- Carries a 60 g quadcopter and a 9 g accessory. Datum: floor z 0, rotor centre, nose −y; mm.
- Motors: 8.5 x 20 cans at (±43, ±43), base z 6.4, replaceable. Plug 3.0 x 3.4 x 1.35 on two 0.6 leads, twisted once in 8, run to (±21.5, 6). Propellers are pressed on from above.
- Blades: 67 circles above z 29.5.
- Feet below: 3.4 stem, 4.2 barb.
- Battery: 26.4 x 44 x 9.2, from y −19.5, z 14.8; leaves rearward. Its 6.4 x 1.4 catch ends at y 18.5. Two fins on its top, 0.9 wide and 1.4 high at x ±5.9, front at y 4.5, stop it on the bulkhead.
- Nose shell, from below: crown z 28.4 at y −16; cheeks x 9.3 to 16.5, z 27.5 at y 2 to 7.
- Cradle: 1.4 screws from below at (±18.6, 9), (±16.6, −23.5).
- Charging socket and its surround, under the battery's mouth: x ±5, top z 12.5, back to y 26.
- Accessories: 2.7 rib at x 0, 1.9 hooks at ±8.1, 1.7 lugs behind.
- Landing: 0.34 J on one corner.
- 200,000 a year; four side slides at most.

A corner landing pushes each motor seat up and sideways, so I hang every cup on two upright trusses at an angle to each other. They run to a neck over the nose, to two side posts that an arched bulkhead joins, and to two fins at the rear. One PA6 injection moulding does it all: the material is tough, and springy enough for a battery latch 1.6 mm thick. Each truss has a web of about 1 mm, sunk from outside, and two windows. All open forward, rearward or sideways, which needs just four slides.

Twelve ribs hold each motor. Their crests stand at 8.4 mm over the lowest 4 mm and at 8.54 mm above, so the can grips but still comes out. A bridge 1.2 mm wide backs the end cap when a propeller is pressed on. The plug passes on edge through a 1.9 mm slit, and the leads lie in a 1.4 mm groove under the side truss, kept there by two pairs of lips.

CAD program (CadQuery, mm):

```python
"""Frame."""

import math
import cadquery as cq

DRAFT = 0.8
LEAN = math.tan(math.radians(DRAFT))
ARM = 43
MOTOR_Z = 6.4
CUP_D, CUP_BORE, CUP_RIBS, CUP_RIB_H = 11, 9.0, 12, 0.5
CUP_GRIP, GRIP_L, CUP_GUIDE = 8.4, 4, 8.54  # the ribs grip the foot of the can and only guide it above, so that about 70 N draw a worn motor
BRIDGE_T, SLIT_W, SLIT_END = 1.3, 1.9, 5.3  # the bridge under the motor's cap, and the slit that its plug passes on edge
CUP_WAIST, CUP_RIM, CUP_RIM_SLOPE = 5.4, 14.9, 17
FOOT_D, FOOT_H, FOOT_STEM, FOOT_BARB, CUP_FLOOR = 7.6, 1.6, 3.4, 4.2, 0.9
POST = (21.5, 6)
KEEL_Z, KEEL_SLOPE = 9.7, 0.185
TRUSSES = {
    "front": dict(cup=(38, -ARM), root=(0, -15.3), thick=2.2, out=(0, -1, 0), web=0,
                  top=[(-1.5, 15.9), (28, 25.6), (36, 28.2), (48, 30.3)],
                  recess=[(2.4, 9.0), (26.4, 12.8), (28.1, 22.0), (28.1, 24.2), (2.4, 16.1)],
                  windows=[[(4, 10.1), (10.5, 11.2), (16.1, 19.2), (4, 15.3)],
                           [(14.6, 11.9), (25.4, 13.6), (27.1, 22.8), (20.8, 20.8)]]),
    "front side": dict(cup=(ARM, -38), root=POST, thick=2.7, out=(1, 0, 0), web=-0.15,
                       top=[(-2, 14.7), (49.7, 24.4)],
                       recess=[(2.6, 8.2), (46, 11.6), (46.4, 22.7), (2.6, 14.5)],
                       windows=[[(4.4, 8.9), (19, 10.0), (25, 17.6), (4.4, 13.7)],
                                [(24, 10.4), (43.8, 12.0), (44.6, 21.2), (30.2, 18.5)]]),
    "rear side": dict(cup=(ARM, 38), root=POST, thick=2.7, out=(1, 0, 0), web=-0.15,
                      top=[(-2, 14.7), (39.4, 24.4)],
                      recess=[(2.8, 8.2), (35.2, 11.6), (35.6, 22.5), (2.8, 14.8)],
                      windows=[[(5, 8.9), (14.4, 9.9), (19.8, 17.7), (5, 14.2)],
                               [(19, 10.4), (32.8, 11.9), (34, 21.1), (25.3, 19.0)]]),
    "rear": dict(cup=(38, ARM), root=(7.6, 20), thick=2.2, out=(0, 1, 0), web=0,
                 top=[(-1.5, 15.9), (40, 29.9)],
                 recess=[(2.4, 9.0), (28.2, 13.0), (28.2, 24.7), (2.4, 16.1)],
                 windows=[[(3.8, 10.0), (9.8, 11.0), (16.1, 19.3), (3.8, 15.2)],
                          [(14, 11.7), (27.3, 13.7), (27.3, 23.1), (21.6, 21.2)]]),
}
WINDOW_R = 0.5
GROOVE_W, GROOVE_H = 1.4, 1.45  # for the motor leads, under the side trusses
KEEPERS, KEEPER_L, KEEPER_W = (0.3, 0.7), 4, 0.22  # pairs of lips, at these shares of the groove, each half a twist of the leads long
PACK_W = 26.4
PACK_H = 9.2
PACK_Y, PACK_Z, PACK_PLAY, PACK_HEADROOM = -19.5, 14.8, 0.2, 0.3
CATCH_Y = 38
CATCH_L = 2.6
CATCH_W = 6.4
BAY_X = PACK_W / 2 + PACK_PLAY
BAY_FLOOR, BAY_ROOF = PACK_Z, PACK_Z + PACK_H + PACK_HEADROOM
NECK = [(15.0, 5), (14.75, 22.6), (12.3, 25.5), (10, 26.45), (7.2, 27.25), (1.6, 28.55), (0, 28.6)]
CHEEK_WAY = [(9.05, 5), (9.15, 27.8), (9.9, 27.7), (14.0, 26.75), (16.7, 23.5), (16.95, 5)]
ARCH = [(0, 31.2), (4, 31.05), (8.2, 30.5), (14.6, 28.2), (22, 24.15)]
CHEEK_WAY_R = 0.5
BULKHEAD = [(0, 2.0), (8, 2.4), (21.6, 5.1), (21.6, 7.1), (8, 4.5), (0, 4.1)]
WING_Z = 11.2
WIRE_GATE = (4.2, 7.4)
SPINE_W = 2.7
SPINE = [(-13.8, BAY_ROOF), (-14.8, 28.7), (-14.8, 30.0), (-3.2, 30.9), (-2.4, 30.2), (-2.1, BAY_ROOF)]
HOOK_X, HOOK_W = 8.1, 1.9
HOOK, HOOK_R = [(-5.4, BAY_ROOF), (-5.2, 28.4), (-3.9, 30.3), (-1.95, 30.3), (-1.7, BAY_ROOF)], 1.0
LUG_W, LUG_OUT, LUG_Z = 1.7, 1.5, (26.4, 29.7)
ROOF_T, ROOF_Y = 0.9, -5.4
FIN_X, FIN_T = 6.9, 1.5
FIN = [(3.5, BAY_ROOF), (3.5, 30.55), (20.3, 29.2), (20.3, BAY_ROOF)]
LATCH_W = 9.6
LATCH_T = 1.6
LATCH_ROOT = 4.2
LATCH_KNEE = 20.2
LATCH_TIP = (25.2, 29.2)
LATCH_PRELOAD = 0.15
BEAM_Y, BEAM_T, BEAM_TOP = 25.3, 1.2, BAY_FLOOR - PACK_PLAY
BEAM = [(0, 12.7), (5, 12.7), (9, 12.2), (14.6, 11.0)]
WING_SCREW = (18.6, 9.0)
EAR_SCREW = (16.6, -23.5)
BOSS_D = 3.1
PILOT_D = 1.1
DIMPLE_D, DIMPLE_DEPTH, SPINE_DIMPLE_Y = 1.7, 0.2, -13.2  # sunk in the top of the spine
SEAM_Z = 9.6
SCREW_L = 6


def keel(x):
    """Height of the trusses' underside."""
    return KEEL_Z + (POST[0] - min(abs(x), ARM)) * KEEL_SLOPE


def both_sides(half):
    """A half outline and its mirror image about x = 0, as one outline."""
    return [*half, *[(-x, v) for x, v in reversed(half) if x]]


def handed(shapes):
    return [*shapes, *(s.mirror("YZ") for s in shapes)]


def outline(points, plane=None, radius=0, corners=None):
    """The radius rounds the given corners, or all."""
    face = cq.Face.makeFromWires(cq.Wire.makePolygon([cq.Vector(p) for p in points], close=True))
    if radius:
        blended = [v for v in face.Vertices() if any(math.dist(v.toTuple()[:2], p) < 1e-6 for p in corners or points)]
        face = face.fillet2D(radius, blended)
    return face.moved(cq.Location(plane)) if plane else face


def extruded(face, way):
    return cq.Workplane(obj=cq.Solid.extrudeLinear(face, way))


def prism(points, axis, start, end, radius=0, corners=None):
    """An outline drawn along an axis: (y, z) along x, (x, z) along y, (x, y) along z."""
    plane = cq.Plane.named({"x": "YZ", "y": "XZ", "z": "XY"}[axis])
    along = cq.Vector(*[float(a == axis) for a in "xyz"])
    return extruded(outline(points, plane, radius, corners).translate(along * start), along * (end - start))


def inset(points, by):
    """A closed outline with every side moved inward."""
    turn = math.copysign(1, sum(a[0] * b[1] - b[0] * a[1] for a, b in zip(points, [*points[1:], points[0]])))
    moved = []
    for k, p in enumerate(points):
        a = (cq.Vector(*p) - cq.Vector(*points[k - 1])).normalized()
        b = (cq.Vector(*points[(k + 1) % len(points)]) - cq.Vector(*p)).normalized()
        step = cq.Vector(-a.y - b.y, a.x + b.x) * (turn * by / (1 + a.dot(b)))
        moved.append((p[0] + step.x, p[1] + step.y))
    return moved


def drafted(points, start, end, draft=DRAFT):
    """A plan drawn from one height to another, narrowing by the draft as it goes."""
    far = inset(points, abs(end - start) * math.tan(math.radians(draft)))
    wires = [cq.Wire.makePolygon([cq.Vector(x, y, z) for x, y in plan], close=True) for plan, z in ((points, start), (far, end))]
    return cq.Workplane(obj=cq.Solid.makeLoft(wires, True))


def rectangle(x0, x1, y0, y1):
    return [(x0, y0), (x1, y0), (x1, y1), (x0, y1)]


def turned(profile):
    """A solid of revolution about z from (radius, z)."""
    return cq.Workplane("XZ").polyline(profile).close().revolve(360, (0, 0, 0), (0, 1, 0))


def truss_plane(truss, outward=0):
    """The upright plane of a truss: x runs from the cup to the root, y is the height."""
    along = (cq.Vector(*truss["root"]) - cq.Vector(*truss["cup"])).normalized()
    normal = along.cross(cq.Vector(0, 0, 1))
    shift = normal * (math.copysign(1, normal.dot(cq.Vector(*truss["out"]))) * outward)
    return cq.Plane(cq.Vector(*truss["cup"]) + shift, along, normal)


def truss_wall(truss):
    plane, top, half = truss_plane(truss), truss["top"], truss["thick"] / 2
    plan = [plane.toWorldCoords((s, 0, n)).toTuple()[:2] for s, n in rectangle(top[0][0], top[-1][0], -half, half)]
    sky = outline([(top[0][0] - 1, top[0][1]), *top, (top[-1][0] + 1, top[-1][1]), (top[-1][0] + 1, 40), (top[0][0] - 1, 40)], plane)
    return drafted(plan, 5, 32).cut(extruded(sky.translate(plane.zDir * -3), plane.zDir * 6))


def truss_openings(truss, reach):
    """The sunk web and the two windows, which a slide forms from outside."""
    plane, out = truss_plane(truss, truss["web"]), cq.Vector(*truss["out"])
    recess = cq.Solid.extrudeLinear(outline(truss["recess"], plane, WINDOW_R), out * reach)
    return [recess, *(cq.Solid.extrudeLinear(outline(w, plane, WINDOW_R).translate(out * -1.8), out * 3) for w in truss["windows"])]


def under_keel():
    return prism([(-1, -20), (-1, KEEL_Z + (POST[0] + 1) * KEEL_SLOPE), (ARM, keel(ARM)), (90, keel(ARM)), (90, -20)], "y", -90, 90)


def cup_place(body, y):
    """A cup on the left side, its +y toward the side truss."""
    return body.rotate((0, 0, 0), (0, 0, 1), 180 if y > 0 else 0).translate((ARM, math.copysign(ARM, y), 0))


def wire_groove(truss):
    """The plug drops on edge through the slit in the cup's taper; the leads go on in the groove."""
    plane, length, half = truss_plane(truss), math.dist(truss["cup"], truss["root"]), GROOVE_W / 2
    side_view = [(-1, 0), (-1, keel(ARM) + GROOVE_H), (0.6, keel(ARM) + GROOVE_H), (length, KEEL_Z + GROOVE_H), (length, 0)]
    groove = extruded(outline(side_view, plane).translate(plane.zDir * -half), plane.zDir * GROOVE_W)
    slit = prism(rectangle(-SLIT_W / 2, SLIT_W / 2, BRIDGE_T / 2, SLIT_END), "z", 0, keel(ARM) + GROOVE_H)
    groove = groove.union(cup_place(slit, truss["cup"][1]))
    slope = plane.xDir + cq.Vector(0, 0, (KEEL_Z - keel(ARM)) / length)
    lip = [(half + 0.1, -0.05), (half - KEEPER_W, 0.1), (half - KEEPER_W, 0.25), (half + 0.1, 0.55)]
    for share in KEEPERS:
        for side in (1, -1):
            start = slope * (share * length - KEEPER_L / 2)
            section = outline([plane.toWorldCoords((0, keel(ARM) + z, side * n)) + start for n, z in lip])
            groove = groove.cut(extruded(section, slope * KEEPER_L))
    return groove


def wire_gate():
    return prism([(18, WIRE_GATE[0]), (22.3, WIRE_GATE[0]), (21.9, POST[1]), (22.4, WIRE_GATE[1]), (18, WIRE_GATE[1])], "z", 0, WING_Z)


def cup_hollow():
    """Under the motor: room for the leads' bend, and the hole that takes the foot. A bridge backs the cap, and so the shaft, when a propeller is pressed on."""
    floor, half = FOOT_H + CUP_FLOOR, SLIT_W / 2
    room = turned([(0, 0), (FOOT_STEM / 2 + 0.3, 0), (FOOT_STEM / 2 + 0.3, FOOT_H), (FOOT_STEM / 2, FOOT_H + 0.3), (FOOT_STEM / 2, floor),
                   (3.1, floor), (3.8, MOTOR_Z - 1), (3.85, MOTOR_Z + 1), (0, MOTOR_Z + 1)])
    bridge = drafted(rectangle(-CUP_D / 2, CUP_D / 2, -BRIDGE_T / 2, BRIDGE_T / 2), FOOT_H, MOTOR_Z)
    funnel = prism(both_sides([(half - 0.1, floor - 0.5), (half + 0.5, floor + 0.1)]), "y", 1, 2.75)
    return room.cut(bridge).union(funnel).union(under_bridge())


def under_bridge():
    """Room for the foot's stem and barb."""
    return prism(rectangle(-FOOT_BARB / 2 - 0.1, FOOT_BARB / 2 + 0.1, -BRIDGE_T / 2 - 0.05, BRIDGE_T / 2 + 0.05), "z", 0, FOOT_H + CUP_FLOOR + 1.3)


def rim_plane(drop=0):
    slope = math.radians(CUP_RIM_SLOPE)
    return cq.Plane((0, 0, CUP_RIM - drop), (math.cos(slope), 0, -math.sin(slope)), (math.sin(slope), 0, math.cos(slope)))


def cup_body():
    return (
        turned([(0, FOOT_H), (FOOT_D / 2 + 0.15, FOOT_H), (CUP_D / 2, CUP_WAIST), (CUP_D / 2 - 13 * LEAN, CUP_WAIST + 13), (0, CUP_WAIST + 13)])
        .cut(cq.Workplane(rim_plane()).rect(30, 30).extrude(10))
        .faces(">Z").edges().fillet(0.3)
    )


def cup_bore():
    """The motor's seat: the narrow, straight crests of its ribs press on the can, and a lead-in runs round the rim."""
    rib = drafted([(-CUP_RIB_H, 0), (CUP_RIB_H, -2 * CUP_RIB_H), (CUP_RIB_H, 2 * CUP_RIB_H)], MOTOR_Z, MOTOR_Z + 12, 0.6).val()
    ribs = cq.Workplane().polarArray(CUP_BORE / 2, 15, 360, CUP_RIBS).eachpoint(lambda loc: rib.moved(loc))
    seat = turned([(0, MOTOR_Z), (CUP_GRIP / 2, MOTOR_Z), (CUP_GRIP / 2, MOTOR_Z + GRIP_L), (CUP_GUIDE / 2, MOTOR_Z + GRIP_L + 0.5),
                   (CUP_GUIDE / 2 + 0.08, MOTOR_Z + 12), (0, MOTOR_Z + 12)])
    stretch = 1 / math.cos(math.radians(CUP_RIM_SLOPE))
    lead_in = cq.Solid.makeLoft([cq.Workplane(rim_plane(drop)).ellipse(r * stretch, r).val()
                                 for r, drop in ((CUP_GRIP / 2 - 0.1, 0.9), (CUP_BORE / 2 + 0.03, -0.6))])
    return (
        cq.Workplane("XY", origin=(0, 0, MOTOR_Z)).circle(CUP_BORE / 2).extrude(12, taper=-0.6)
        .cut(ribs)
        .union(seat)
        .union(lead_in)
        .union(cup_hollow())
    )


def face_y(x):
    """The bulkhead's front face."""
    (x0, y0), (x1, y1) = BULKHEAD[:2] if x <= BULKHEAD[1][0] else BULKHEAD[1:3]
    return y0 + (y1 - y0) * (x - x0) / (x1 - x0) + (LUG_Z[0] - WING_Z) * LEAN


def lug_window(x, top):
    left, right, front = x - LUG_W / 2 - 0.05, x + LUG_W / 2 + 0.05, face_y(x) - LUG_OUT - 0.2
    return prism([(left, front), (right, front), (right, face_y(right) + 0.05), (left, face_y(abs(left)) + 0.05)], "z", 0, top)


def latch():
    """A springy tongue whose window catches the pack's triangle, and its thumb tab."""
    (tip_y, tip_z), half = LATCH_TIP, LATCH_W / 2
    tongue = (
        prism([(LATCH_ROOT - 1, BAY_ROOF), (LATCH_KNEE, BAY_ROOF), (tip_y, tip_z), (tip_y - 0.8, tip_z + 0.75),
               (LATCH_KNEE - 0.15, BAY_ROOF + LATCH_T), (LATCH_ROOT - 1, BAY_ROOF + LATCH_T)], "x", -half, half)
        .edges().filter(lambda e: abs(e.Center().x) > half - 0.01 and e.Center().y > tip_y - 0.6).fillet(1.6)
    )
    rib = [(LATCH_ROOT + 7.5, BAY_ROOF + 0.5), (LATCH_ROOT + 10.5, BAY_ROOF + LATCH_T + 0.4), (LATCH_KNEE - 0.8, BAY_ROOF + LATCH_T + 0.7),
           (tip_y - 2.2, tip_z - 0.5), (tip_y - 1.9, tip_z - 1.3), (LATCH_KNEE, BAY_ROOF + 0.5)]
    for side in (1, -1):
        tongue = tongue.union(prism(rib, "x", side * (half - 0.9), side * half))
    press = PACK_Z + PACK_H - LATCH_PRELOAD  # two pads damp the pack's rattle; the window alone holds it in
    pad = [(LATCH_KNEE - 3.4, BAY_ROOF + 0.1), (LATCH_KNEE - 2.2, press), (LATCH_KNEE - 1.6, press), (LATCH_KNEE - 0.2, BAY_ROOF + 0.1)]
    for side in (1, -1):
        tongue = tongue.union(prism(pad, "x", side * (half - 1), side * half))
    back = PACK_Y + CATCH_Y + 0.1
    return tongue.cut(prism(both_sides([(0.5, back - CATCH_L - 0.5), (CATCH_W / 2 + 0.3, back - 0.5), (CATCH_W / 2 + 0.3, back)]), "z", 20, 27))


def rib_along_y(side_view, x, width, radius=0):
    """An upright rib with draft, standing on the roof of the bay."""
    plan = drafted(rectangle(x - width / 2, x + width / 2, -30, 30), BAY_ROOF - 1, 32)
    return prism(side_view, "x", x - width, x + width, radius, side_view[1:-1]).intersect(plan)


def pack_way(end=30, start=10):
    return prism(both_sides([(BAY_X + 0.3, 5), (BAY_X + 0.05, BAY_ROOF)]), "y", start, end)


def pilot_holes():
    """For the screws through the cradle's wing and ear."""
    return [turned([(0, -3), (0.75, -3), (0.75, 0), (PILOT_D / 2, 0.3), (PILOT_D / 2, 4.3), (0, 4.3)]).translate((*WING_SCREW, WING_Z)),
            turned([(0, -3), (0.75, -3), (0.75, 2), (PILOT_D / 2, 2.3), (PILOT_D / 2, SCREW_L + 0.7), (0, SCREW_L + 0.7)]).translate((*EAR_SCREW, SEAM_Z))]


def closed_frame():
    """The frame with its trusses still solid."""
    # four trusses a side, and the boss for the cradle's ear
    frame = cq.Workplane()
    for truss in TRUSSES.values():
        frame = frame.union(truss_wall(truss))
    frame = (
        frame
        .union(cq.Solid.makeCone(BOSS_D / 2, BOSS_D / 2 - 0.1, SCREW_L + 1.5, cq.Vector(*EAR_SCREW, SEAM_Z)))
        .union(drafted(rectangle(EAR_SCREW[0] - 1.2, EAR_SCREW[0] + 0.8, EAR_SCREW[1] - 3.4, EAR_SCREW[1]), SEAM_Z, 13.4))
        .cut(under_keel())
        .cut(prism(both_sides(NECK), "y", -30, -10))
        .cut(pack_way())
        .cut(drafted(rectangle(-FIN_X - 8 * LEAN, FIN_X + 8 * LEAN, 10, 30), BAY_ROOF + 8, BAY_ROOF - 1))
    )
    # arched bulkhead, with the way for the shell's cheek and the boss for the wing screw
    bulkhead = drafted([(-1, BULKHEAD[0][1]), *BULKHEAD[1:5], (-1, BULKHEAD[5][1])], WING_Z, 32)
    arch = prism([*ARCH, (22, 5), *CHEEK_WAY[:0:-1], (CHEEK_WAY[1][0] - 0.05, BAY_ROOF), (0, BAY_ROOF)],
                 "y", 0, 9, CHEEK_WAY_R, [CHEEK_WAY[1], *CHEEK_WAY[3:5]])
    frame = (
        frame
        .union(bulkhead.intersect(arch))
        .union(cq.Solid.makeCone(BOSS_D / 2, BOSS_D / 2 - 0.1, 5.2, cq.Vector(*WING_SCREW, WING_Z)))
        .union(drafted(rectangle(WING_SCREW[0] - 0.6, WING_SCREW[0] + 0.6, 5.6, WING_SCREW[1]), WING_Z, WING_Z + 5))
    )
    # roof of the bay with the accessory mount: spine, hook and lugs
    frame = (
        frame
        .union(prism([(0, ROOF_Y), (HOOK_X + 0.9, ROOF_Y), (HOOK_X + 0.9, 3.4), (0, 3.4)], "z", BAY_ROOF, BAY_ROOF + ROOF_T))
        .union(rib_along_y(SPINE, 0, SPINE_W))
        .union(rib_along_y(HOOK, HOOK_X, HOOK_W, HOOK_R))
        .union(rib_along_y(FIN, FIN_X + FIN_T / 2, FIN_T))
    )
    for x in (0, HOOK_X):
        y, (low, high) = face_y(x), LUG_Z
        chin = (y - LUG_OUT - 0.04, low + 0.2)
        lug = prism([(y + 0.4, low), chin, (y - LUG_OUT + 0.1, high - 0.3), (y + 0.4, high)], "x", x - LUG_W / 2, x + LUG_W / 2, LUG_OUT - 0.2, [chin])
        frame = frame.cut(lug_window(x, BAY_ROOF + ROOF_T + 0.1)).union(lug)
    dimple = cq.Solid.makeCone(DIMPLE_D / 2 - 0.1, DIMPLE_D / 2 + 0.2, 1, cq.Vector(0, SPINE_DIMPLE_Y, SPINE[2][1] + 0.1 - DIMPLE_DEPTH))
    frame = frame.cut(dimple).union(latch())
    # beam under the pack's mouth
    frame = frame.union(prism([*BEAM, (BEAM[-1][0], BEAM_TOP), (0, BEAM_TOP)], "y", BEAM_Y, BEAM_Y + BEAM_T))
    # motor cups
    cup, bore = cup_body(), cup_bore()
    for y in (-ARM, ARM):
        frame = frame.union(cup.translate((ARM, y, 0)))
    for y in (-ARM, ARM):
        frame = frame.cut(cup_place(bore, y))
    for way in (wire_groove(TRUSSES["front side"]), wire_groove(TRUSSES["rear side"]), wire_gate(), *pilot_holes()):
        frame = frame.cut(way)
    left = cq.Workplane().box(100, 200, 100, centered=(False, True, True))
    return frame.intersect(left).mirror("YZ", union=True)


def make_frame():
    openings = handed([opening for truss in TRUSSES.values() for opening in truss_openings(truss, 3)])
    return closed_frame().cut(cq.Workplane().newObject(openings))


result = make_frame()
```
